This small plate holds the post on which a floor robot's rear wiper rolls from side to side. It joins the post to the front end of a bracket above it.

Origin on the post's axis, which runs fore and aft 36 mm above the floor.

- The post, of 304 stainless steel, lies behind the plate. It has a 12 mm spigot, 2 mm long, and a 25 mm collar that seats on the plate.
- The bracket is a steel U, open upward, 59 mm wide outside. Its lower corners are bent to a 7 mm outside radius, so the web is flat over 45 mm. Its web is 3 mm thick with its underside 18 mm above the axis.
- A 28 mm hub turns on the post.
- Stay at least 18 mm off the floor.

If the wiper snags, the drive wheels pull with 440 N, which acts rearward at floor level. The plate must not yield. It lives in dirty water and detergent. One per machine, so 1,500 a year.

The snag tries to bend the plate where it leaves the bracket's web, 54 mm above the floor: 440 N × 54 mm = 23,800 N mm. Across the full 59 mm width, 4 mm of mild steel sees 151 MPa. If only the 45 mm where the web is flat takes it, that is 198 MPa. With 3 mm it would see 269 MPa, above the 235 MPa yield, so 4 mm it is. Local bending round the post's collar is still to be tested.

The bracket's side of the joint needs help. The web is only 3 mm thick and takes the same moment through the weld, so alone it would see 269 MPa and yield. The plate therefore comes with a 1.5 mm mild steel strip, 44 mm wide and 32 mm long. It is welded all round on the web's upper face, with its front end 2 mm behind the plate and that gap filled with weld. The model shows plate, strip and the weld between them as one body, as they sit on the bracket. Web and strip together are 4.5 mm thick and see 160 MPa. The weld in the gap holds the plate by the 1 mm that stands above the web, 3.5 mm over the web's lower edge: 23,800 N mm / 3.5 mm = 6,800 N, which on 44 mm² is 155 MPa. The bead must not stand above the strip, because a link passes 1.4 mm over it when the wiper is lifted.

The outline follows that moment. It is as wide as the bracket at the top and tapers to a rounded foot 14 mm below the axis, level with the hub and 22 mm off the floor. The top edge stands 1 mm above the web's upper face, which leaves a step for the weld.

The post's spigot fits a 12.2 mm hole and fills half its depth; a plug weld from the front fills the rest. It joins stainless to mild steel, so it takes 309L wire. The plate and the strip are laser cut, need no bending, and are powder coated after welding, with the post masked so that the hub still turns on it.

CAD program (build123d, mm):

```python
"""Roll plate, with the strip that stiffens the bracket's web. Welded across the front of the bracket, about the post on which the wiper rolls.

The post's axis is z, which points forward from the bracket's front end; y points up and x to the robot's left.
"""

from build123d import *

SHEET = 3
BUSH_FLANGE = 1
PIVOT_WIDE = 50
FORK_WIDE = PIVOT_WIDE + 2 * (BUSH_FLANGE + 0.5 + SHEET)
BAR_TOP = 50
YOKE_T = 4
SWING_HUB = (28, 18, 40)
SWING_SPIGOT = (12, 2)  # diameter and length; it ends half way through this plate, and a plug weld fills the rest
STRIP, STRIP_GAP = (44, 32, 1.5), 2  # width, length, thickness; weld fills the gap between strip and plate
CARRIER_Z = BAR_TOP + SHEET
TOWER_Z = CARRIER_Z + 1
ROLL_Z = BAR_TOP - SWING_HUB[0] / 2


def mirrored(half):
    """A whole outline from its left half."""
    return half + [(-x, *rest) for x, *rest in reversed(half) if x]


def rounded_outline(corners):
    """A polygon from corners (x, y, radius)."""
    with BuildSketch() as outline:
        Polygon(*[(x, y) for x, y, _ in corners], align=None)
        for x, y, radius in corners:
            if radius:
                fillet(outline.vertices().sort_by_distance((x, y, 0))[0], radius)
    return outline.sketch


half, top = FORK_WIDE / 2, TOWER_Z + SHEET + 1 - ROLL_Z
web, back = top - 1, -STRIP_GAP - STRIP[1]  # the web's upper face, and the strip's rear end
with BuildPart() as plate:
    with BuildSketch():
        add(rounded_outline(mirrored([(10, -14, 8), (half, top - 6, 3), (half, top, 0)])))
        Circle(SWING_SPIGOT[0] / 2 + 0.1, mode=Mode.SUBTRACT)
    extrude(amount=YOKE_T)
    with BuildSketch(Plane.YZ):  # the strip on the web, and the weld that slopes from it to the plate's top edge
        Polygon((web, back), (web + STRIP[2], back), (web + STRIP[2], -STRIP_GAP), (top, 0), (web, 0), align=None)
    extrude(amount=STRIP[0] / 2, both=True)

result = plate.part
```
